Each of two glue streams is shut off by a needle that air lifts 3 mm and a spring closes with 51 N, which rises to 63 N at full lift. The seat is a 3 mm bore that opens upward in a 60° cone; heights count from the edge between them. Two rod seals for a 4 mm stem lie at 36.7 to 39.7 and 52.7 to 55.7 mm, with a guide from 39.7 to 52.7 mm. Above it a piston works in a 16 mm bore, from 60.2 mm to a stop face at 67.7 mm, sealed by a 13 x 1.5 mm O-ring. The spring, 9 mm outside, presses on top. Air at 5 bar enters below the piston. The glue is filled epoxy at up to 40 bar; 120 needles a year.

The stem stays at 4 mm because pressure acts on it: 40 bar make 50 N, which the 51 N spring can just close against, before seal friction. That friction, some 10 N from the piston's ring and about 6 N from the two rod seals, is more than the 1 N left, so with that spring the needle could hang open at 40 bar. I therefore ask the spring's designer for one 5 mm longer when free, 42 mm instead of 37, with the same wire and number of coils: at 4 N/mm that gives 71 N shut and 83 N at full lift, and leaves 21 N against the 16 N of friction. Its fitted length stays the same, and so does the needle's shape. For opening, 5 bar under the piston give 94 N. The longer spring and friction hold against that with 87 N when shut and 99 N at full lift; the last 5 N come from the glue, which needs only 4 bar on the stem for it.

The tip tapers from 4 to 1.5 mm over 3 mm, steeper than the seat's cone. It therefore touches only the 3 mm edge, on a narrow line that presses filler aside and doesn't trap it.

Piston and stem are one piece, so nothing can work loose in glue or air. The piston is 15.9 mm across and 6 mm high. Its groove, 13.6 mm across, squeezes the ring by a fifth. Shut, its top is 3 mm below the stop face, which sets the lift.

Filler wears the tip and would scratch the stem under its seals, so I use 420, hardened and ground. The stem is 15 times as long as it is thick, so it is turned in short sections from the tip.

The part in CadQuery (millimetres):

```python
"""Valve needle, built upward from the end of its tip, which lies 1.8 mm below the seat's edge when shut.
BODY_Z, PISTON_Z and SEAT_Z count from the end of the machine's nozzle instead."""

import cadquery as cq

EDGE = 0.4
BODY_Z = 152
NEEDLE_D = 4
PISTON_Z = 216
SEAT_D, SEAT_SHANK, SEAT_COLLAR, SEAT_CONE = 3, (5, 5.5), (6.4, 1.5), 1.7  # the hardened seat: bore, shank and collar (diameter, length), depth of its cone
SEAT_Z = BODY_Z + SEAT_SHANK[1] + SEAT_COLLAR[1] - SEAT_CONE
NEEDLE_TIP = (1.5, 3)  # diameter, length of the cone
NEEDLE_IN = NEEDLE_TIP[1] * (SEAT_D - NEEDLE_TIP[0]) / (NEEDLE_D - NEEDLE_TIP[0])  # how far the cone enters its seat
PISTON_D, GROOVE_D, LAND = 15.9, 13.6, 2  # the groove is as wide as the land on either side of it

shoulder = PISTON_Z - SEAT_Z + NEEDLE_IN
top = shoulder + 3 * LAND

# Ends and shoulders get a lead-in; the flanks of grooves stay square.
needle = (
    cq.Workplane("XZ")
    .polyline([
        (0, 0),
        (NEEDLE_TIP[0] / 2, 0),
        (NEEDLE_D / 2, NEEDLE_TIP[1]),
        (NEEDLE_D / 2, shoulder),
        (PISTON_D / 2 - EDGE, shoulder),
        (PISTON_D / 2, shoulder + EDGE),
        (PISTON_D / 2, shoulder + LAND),
        (GROOVE_D / 2, shoulder + LAND),
        (GROOVE_D / 2, top - LAND),
        (PISTON_D / 2, top - LAND),
        (PISTON_D / 2, top - EDGE),
        (PISTON_D / 2 - EDGE, top),
        (0, top),
    ])
    .close()
    .revolve(360, (0, 0, 0), (0, 1, 0))
)

result = needle
```
